Two joints of a small robot arm are driven by a servo on one side and need a bearing on the other. Design the holder for that bearing, 400 a year.

The bearing is a 684: 4 x 9 x 4 mm, inner ring 5.6 mm. It runs on a 4 mm pin in line with the servo's horn. At the elbow the holder sits in a round recess, 22 mm across and 1.2 mm deep, which was bored true to the joint. At the wrist it lies against a flat 2 mm bracket. To keep the bearing's inner ring from rubbing, the recess is 0.5 mm deeper over the middle 7.5 mm, and the bracket has a 7 mm hole there. Both places have four 3.4 mm holes on a 16 mm circle, with M3 screws coming from outside.

Forearm, hand and load weigh about 6 N; knocks may bring ten times that. The bearing must not stick out on either side. Some rain.

What counts is that the bearing sits true to the elbow's recess, because servo and pin share one axis. So rim and seat are turned in one chucking, from 6061-T6 bar.

The rim is 21.98 mm and slides into the 22 mm recess without shake. The seat is 8.99 mm, a light press for the 9 mm bearing, and goes right through. The disc is 4 mm wide, the same as the bearing, so nothing stands out and it can face either way.

Four M3 threads on the 16 mm circle pass through the full width. They leave 2 mm of metal to the seat and 1.5 mm to the rim. That's plenty for 60 N, and 4 mm of thread suits short M3 screws.

Chamfers of 0.3 mm lead the bearing into its seat and the rim into its recess. The disc is anodised with its fits masked.

The part in CadQuery (millimetres):

```python
"""Pivot disc. Holds the bearing opposite a servo's horn; its rim runs true to the seat. The servo sets the joint's side play, so the bearing slides on its pivot"""

import cadquery as cq

BEARINGS = {"684": (4, 9, 4, 5.6), "698": (8, 19, 6, 11.5), "608": (8, 22, 7, 12.5),  # bore, outside, width, inner ring
            "6801": (12, 21, 5, 14.9), "6802": (15, 24, 5, 17.9), "6814": (70, 90, 10, 78)}
SLIP = 0.02  # comes off a shaft that slides into its seat
PRESS = 0.01  # comes off a bearing's seat in metal
DISC_D = 22
DISC_PCD = 16

DISC_SEAT = BEARINGS["684"][1] - PRESS

width, rim = BEARINGS["684"][2], DISC_D - SLIP

result = (
    cq.Workplane("XY")
    .circle(rim / 2)
    .circle(DISC_SEAT / 2)
    .extrude(width)
    .edges("%CIRCLE")
    .chamfer(0.3)
    .faces(">Z")
    .workplane(origin=(0, 0, 0))
    .polarArray(DISC_PCD / 2, 0, 360, 4)
    .hole(3)
)
```
